Behind each contact disc of a 12 kV vacuum interrupter sits a conductor that must carry 630 A, and 25 kA for 4 s with a 63 kA peak, and lead the current so that its own field, along the axis, spreads the arc over the disc. Measured from the stem's shoulder, a spigot 15.9 mm across rises 3 mm, and the back of the disc, 52 mm across with six slits at 60° reaching its rim, lies at 20 mm; a steel support 24.9 mm across and 14 mm high stands on the axis against the disc and takes the 2,400 N contact force. The same part, turned over, serves the opposite contact; both work inside a shield at least 74 mm wide round them, are brazed in a vacuum furnace and must give off no gas, and 12,000 are needed a year.

To make a field along the axis, the current has to run round the contact before it reaches the disc. I use a cup 52 mm across and 20 mm high, with a wall of 7 mm, and cut six slots of 1.5 mm through the wall at a slant of 25°. Each slot runs about 90° round the outside, from the rim down into the edge of the floor. At 60° spacing neighbouring slots overlap, so no straight path is left up the wall. Their mouths meet the disc's six slits.

Turning the cup over doesn't change the hand of its slots, so the fields of the two contacts add, and one part does for both.

The slotted wall would be a poor prop against closing blows. A recess 25 mm wide and 1 mm deep in the 7 mm floor therefore centres the steel support, and a 16 mm bore below centres the stem. Oxygen-free copper suits the vacuum braze; the cup is turned from bar, then slit on a tilted dividing head.

CAD program (build123d, mm):

```python
"""Contact cup."""

from math import acos, sin, tan
from build123d import *

CUT = Mode.SUBTRACT
CUP_H = 20
CONTACT_R = 26
CUP_SPIGOT = 16
CUP_SLOTS = 6
CUP_SLANT = 25
SLIT_W = 1.5
CUP_WALL = 7
CUP_SLOT_FLOOR = (12, 0, CUP_H - 5.5)
SUPPORT_D = 25
SUPPORT_H = CUP_H - 6


def outline(points):
    """A face through the corners (u, v), or (u, v, radius) where a corner is rounded."""
    marks = []
    for before, corner, after in zip(points[-1:] + points[:-1], points, points[1:] + points[:1]):
        here = Vector(corner[:2])
        if len(corner) < 3 or not corner[2]:
            marks.append([here])
            continue
        a, b = (Vector(before[:2]) - here).normalized(), (Vector(after[:2]) - here).normalized()
        half = acos(a.dot(b)) / 2
        run = corner[2] / tan(half)
        marks.append([here + a * run, here + (a + b).normalized() * corner[2] * (1 / sin(half) - 1), here + b * run])
    if sum(p[0] * q[1] - q[0] * p[1] for p, q in zip(points, points[1:] + points[:1])) < 0:
        marks = [m[::-1] for m in marks[::-1]]
    edges = []
    for mark, following in zip(marks, marks[1:] + marks[:1]):
        if len(mark) == 3:
            edges.append(Edge.make_three_point_arc(*mark))
        if (following[0] - mark[-1]).length > 1e-6:
            edges.append(Edge.make_line(mark[-1], following[0]))
    return Face(Wire(edges))


def turned(points, place=Location(), mode=Mode.ADD):
    """An outline in (radius, z), revolved."""
    add(place * Solid.revolve(Plane.XZ * outline(list(points)), 360, Axis.Z), mode=mode)


CONTACT_CUP = [(0, 3), (CUP_SPIGOT / 2, 3), (CUP_SPIGOT / 2, 0), (CONTACT_R, 0, 2), (CONTACT_R, CUP_H), (CONTACT_R - CUP_WALL, CUP_H), (CONTACT_R - CUP_WALL, CUP_WALL),
               (SUPPORT_D / 2, CUP_WALL), (SUPPORT_D / 2, CUP_H - SUPPORT_H), (0, CUP_H - SUPPORT_H)]

with BuildPart() as p:
    turned(CONTACT_CUP)
    with PolarLocations(0, CUP_SLOTS):
        with Locations(Pos(CUP_SLOT_FLOOR) * Rot(CUP_SLANT, 0, 0)):
            Box(CONTACT_R, 3 * CONTACT_R, SLIT_W, align=(Align.MIN, Align.CENTER, Align.CENTER), mode=CUT)

result = p.part
```
